Housing of a servo motor that is built on the back of a reducer. Datum: the reducer's rear face, with everything behind it.
- In front: a spigot, 85 across and 2 long, and four M4 threads on a 97 mm circle. Long screws from the very back hold the whole stack.
- Inside: a stator, 85 × 26, bonded in. Its windings are 35 long overall and 78 across, and need 2.5 mm of air all round.
- Behind the windings: a 45 × 58 × 7 ball bearing that takes thrust both ways.
- At the back: a brake, with a recess 85 across and 1.1 deep. Its lip holds the bearing's outer ring from behind.
- Four leads of 1.5 mm and a thermistor's pair leave at the side, through a silicone sleeve that is bonded in the wall: 5.5 across, 4 in the bore and 5 long. The motor slides in through a 110 mm bore, leads included.
- Peak torque 6 N m.
- Make 300 a year.

Stator, bearing and both spigots must share one axis, so the can is turned, from 6061 tube. Aluminium also carries the windings' heat away.

The length adds up from the front: 2 for the spigot, 2.5 of air, 35 of windings, 2.5 of air, a 1 mm shoulder and 7 for the bearing, so 50 mm. The 85.05 bore ends in a step that stops the stator. The shoulder covers 1.2 mm of the bearing's outer ring and takes the forward thrust; the brake's lip takes the other.

The outside is 108, so it passes the 110 bore. The 4.3 mm screw holes then keep over 3 mm of wall on both sides. A flat, 3.5 mm deep, runs from the back to a 5.5 mm side hole; the leads lie on it while the motor slides in.

The bond has plenty in hand: 6 N m at 42.5 mm radius is 141 N over 6900 mm², or 0.02 MPa.

The model, in build123d:

```python
"""Large motor can."""

import math
from collections import defaultdict, namedtuple
from types import SimpleNamespace as Sizes
from build123d import *

X, Y, Z = Vector(1, 0, 0), Vector(0, 1, 0), Vector(0, 0, 1)
PITCH = {2: 0.4, 3: 0.5, 4: 0.7, 5: 0.8, 6: 1.0, 8: 1.25, 10: 1.5, 12: 1.75}
TAP_DRILL = {2: 1.6, 3: 2.5, 4: 3.3, 5: 4.2, 6: 5.0, 8: 6.8, 10: 8.5, 12: 10.2}
CLEAR = {2: 2.4, 3: 3.4, 4: 4.5, 5: 5.5, 6: 6.6, 8: 9.0, 10: 11.0}
LEAD = 0.5  # lead-in chamfer of bores and spigots
PLAY = 0.04
SNUG = 0.01
Holes = namedtuple("Holes", "at way d depth kind pitch", defaults=["drill", None])
REAMED = 13  # seats up to this size are reamed, larger ones bored


def ring(centre, axis, pcd, count, start=None):
    """Points on a bolt circle; the first lies half a step off the main axes."""
    u, v = {"X": (Y, Z), "Y": (X, Z), "Z": (X, Y)}[axis]
    first = 180 / count if start is None else start
    turns = [math.radians(first + 360 * k / count) for k in range(count)]
    return [Vector(centre) + (u * math.cos(a) + v * math.sin(a)) * (pcd / 2) for a in turns]


def groove_face(f):
    plane = Plane(Vector(f.at[0]), z_dir=f.way)
    points = [plane.to_local_coords(Vector(p)) for p in f.at]
    if len(points) == 2:
        return teardrop(*[(p.X, p.Y, f.d / 2) for p in points], plane)
    return Face(plane.from_local_coords(Wire([Edge.make_three_point_arc(*points)]).offset_2d(f.d / 2)))


def cut(*features):
    """Drills, taps, bores and grooves the piece that is being built."""
    tools = defaultdict(list)
    for f in features:
        if f.kind == "groove":
            tools[f.kind].append(Solid.extrude(groove_face(f), f.way * f.depth))
            continue
        r, deep = (CLEAR[f.d] if f.kind == "sink" else f.d) / 2, f.depth
        mouth = {"seat": [(r + LEAD, 0), (r, LEAD)], "rivet": [(r + LEAD, 0), (r, LEAD)], "sink": [(1.13 * f.d, 0), (r, 1.13 * f.d - r)]}.get(f.kind, [(r, 0)])
        core, more = (TAP_DRILL[f.d] / 2, 2.5 * PITCH[f.d]) if f.kind == "tap" else (r - 0.1, 0.5 * (f.kind == "seat" and f.d <= REAMED))  # the drill goes deeper than tap and reamer
        floor = [(core, deep), (core, deep + more), (0, deep + more + 0.6 * core * (f.kind == "seat"))] if more else [(0, deep + 0.6 * r * (f.kind == "dimple"))]
        hole = Solid.revolve(outline([(0, 0), *mouth, (r, deep), *floor], Plane.XZ), 360, Axis.Z)
        tools[f.kind.replace("through", "tap")] += [hole.moved(Plane(Vector(p), z_dir=f.way).location) for p in f.at]
    for alike in tools.values():
        add(alike, mode=Mode.SUBTRACT)


def block(x, y, z, r=0, axis=Axis.Z, mode=Mode.ADD):
    """A box between the given limits, with the edges along one axis rounded."""
    solid = Solid.make_box(x[1] - x[0], y[1] - y[0], z[1] - z[0], Plane((x[0], y[0], z[0])))
    add(solid.fillet(r, solid.edges().filter_by(axis)) if r else solid, mode=mode)


def outline(corners, plane=Plane.XY, faired=False):
    """A face through corners (u, v) or (u, v, radius); faired corners are cubic curves, for lofts."""
    points, edges = [Vector(c[0], c[1]) for c in corners], []
    ends = []
    for k, p in enumerate(points):
        r = corners[k][2] if len(corners[k]) > 2 else 0
        a, b = (points[k - 1] - p).normalized(), (points[(k + 1) % len(points)] - p).normalized()
        half = math.acos(max(-1, min(1, a.dot(b)))) / 2
        back = r / math.tan(half) if r else 0
        ends.append((p + a * back, p + (a + b).normalized() * (r / math.sin(half) - r) if r else None, p + b * back))
    for k, (start, middle, end) in enumerate(ends):
        if middle is not None and faired:
            edges.append(Edge.make_bezier(start, start + (points[k] - start) * 0.555, end + (points[k] - end) * 0.555, end))
        elif middle is not None:
            edges.append(Edge.make_three_point_arc(start, middle, end))
        if (ends[(k + 1) % len(ends)][0] - end).length > 1e-6:
            edges.append(Edge.make_line(end, ends[(k + 1) % len(ends)][0]))
    return Face(plane.from_local_coords(Wire(edges)))


def teardrop(big, small, plane=Plane.XY, inset=0):
    """A face round two circles (u, v, radius)."""
    a, b, ra, rb = Vector(big[:2]), Vector(small[:2]), big[2] - inset, small[2] - inset
    along = (b - a).normalized()
    lean = (ra - rb) / (b - a).length
    left, right = (along * lean + Z.cross(along) * (side * math.sqrt(1 - lean * lean)) for side in (1, -1))
    edges = [Edge.make_three_point_arc(a + left * ra, a - along * ra, a + right * ra), Edge.make_line(a + right * ra, b + right * rb),
             Edge.make_three_point_arc(b + right * rb, b + along * rb, b + left * rb), Edge.make_line(b + left * rb, a + left * ra)]
    return Face(plane.from_local_coords(Wire(edges)))


def broken(profile):
    """A lathe profile (radius, z) whose corners with a third size are chamfered."""
    out = []
    for k, p in enumerate(profile):
        here = Vector(p[0], p[1])
        beside = [Vector(q[0], q[1]) for q in (profile[k - 1], profile[(k + 1) % len(profile)])]
        out += [tuple(here + (q - here).normalized() * p[2])[:2] for q in beside] if len(p) > 2 else [tuple(p)]
    return out


def turn(profile, mode=Mode.ADD):
    revolve(outline(broken(profile), Plane.XZ), Axis.Z, mode=mode)


BEARINGS = {"623": (3, 10, 4), "688": (8, 16, 5), "6803": (17, 26, 5), "6804": (20, 32, 7), "6807": (35, 47, 7), "6808": (40, 52, 7), "6809": (45, 58, 7), "6811": (55, 72, 9),
            "6901": (12, 24, 6)}
SNAP_RINGS = {20: Sizes(t=1.2, b=1.75, groove=19.2, wide=1.3), 35: Sizes(t=1.5, b=2.3, groove=33.9, wide=1.6), 45: Sizes(t=1.5, b=2.3, groove=43.8, wide=1.6)}
SEALS = {16: 22, 22: 28, 35: 42, 45: 52}
LARGE = Sizes(od=136, flange=9, pcd=123, m=6, bolts=12, pin=4, body=110, depth=22, top=20, bore=36, shaft=45, out=97, out_pcd=72, out_m=6, out_thread=13,
              stator=85, stack=26, winding=35, gap=63, rotor=51, bearing="6809", can=108, brake=16, flat=1.2, tie_pcd=97, tie_m=4, tie=75, resolver=72)
MEDIUM = Sizes(od=110, flange=8, pcd=99, m=5, bolts=12, pin=4, body=88, depth=17, top=17, bore=29, shaft=35, out=76, out_pcd=57, out_m=5, out_thread=12,
               stator=70, stack=18, winding=28, gap=51, rotor=40, bearing="6807", can=86, brake=14, flat=0.9, tie_pcd=78, tie_m=4, tie=65, resolver=58)
SMALL = Sizes(od=78, flange=6, pcd=70, m=3, bolts=12, pin=3, body=62, depth=14, top=13, bore=17, shaft=22, out=54, out_pcd=40, out_m=4, out_thread=9,
              stator=50, stack=14, winding=22, gap=35, rotor=26, bearing="6804", can=61.5, brake=10, flat=0.5, tie_pcd=55.5, tie_m=3, tie=55, resolver=42)
PILOT = 2
RESOLVER = 6
RESOLVER_FLANGE = 2
SPIGOT = 1
TURNS_CLEAR, LEAD_WAY = 2.5, 3.5  # air round the end windings; depth of the flat on which the leads lie while a module passes its seat
GUARD = Sizes(t=1.5, lift=5, tie=1, tie_wide=3.6)
SHOULDER_HIGH = 1.2
WRIST_MOTOR = Sizes(**vars(SMALL))
for s in (LARGE, MEDIUM, SMALL, WRIST_MOTOR):
    s.journal, s.housing, s.race = BEARINGS[s.bearing]
    s.shoulder, s.snap = (0, None) if s is WRIST_MOTOR else (1, SNAP_RINGS[s.journal])
    s.can_length = PILOT + s.winding + 2 * TURNS_CLEAR + s.shoulder + s.race
    s.stack_at = PILOT + TURNS_CLEAR + (s.winding - s.stack) / 2  # from the can's mouth
    s.leads_at, s.side = s.race + s.shoulder + 3.5 - s.can_length, s.can / 2 - LEAD_WAY
    s.tail = s.journal - 0.5  # bore of brake and resolver
    s.recess = SEALS[s.shaft] + 2  # pilot in the middle of the output
    s.length = s.depth + s.can_length + s.brake + RESOLVER
    s.guard_at = s.can_length + s.brake + RESOLVER_FLANGE + GUARD.lift
LEAD_BUSH = Sizes(od=5.5, bore=4, long=5)


def tie_holes(s, z, d, depth, kind="drill"):
    return Holes(ring((0, 0, z), "Z", s.tie_pcd, 4), Z, d, depth, kind)


def can_profile(s):
    """Its back ends in the spigot that centres the brake."""
    bore, seat, end, shoulder = s.stator / 2 + 0.025, (s.housing - SNUG) / 2, -s.can_length, -s.stack_at - s.stack
    spigot, floor = (s.stator - PLAY) / 2, end + s.race + s.shoulder
    ledge = [(s.housing / 2 - SHOULDER_HIGH, z) for z in (end + s.race, floor) if s.shoulder]
    return [(bore, 0, 0.3), (s.can / 2, 0, 0.3), (s.can / 2, end + SPIGOT, 0.3), (spigot, end + SPIGOT), (spigot, end, 0.3), (seat, end, LEAD), (seat, end + s.race),
            *ledge, (bore - 1, floor), (bore - 1, shoulder), (bore, shoulder)]


def can_holes(s):
    leads = Holes([(s.side, 0, s.leads_at)], -X, LEAD_BUSH.od, s.side - s.stator / 2 + 2)
    return [tie_holes(s, SPIGOT - s.can_length, s.tie_m + 0.3, s.can_length - SPIGOT), leads]


Flats = namedtuple("Flats", "x end sides")  # at this distance from the axis, on these sides, from the back of a piece up to z = end


def can_flat(s):
    return Flats(s.side, s.leads_at + 4, (1,))


def flatten(flats):
    for side in flats.sides:
        block(sorted((side * flats.x, side * (flats.x + 10))), (-60, 60), (-100, flats.end), mode=Mode.SUBTRACT)


s = LARGE

with BuildPart() as can:
    turn(can_profile(s))
    flatten(can_flat(s))
    cut(*can_holes(s))

result = can.part
```
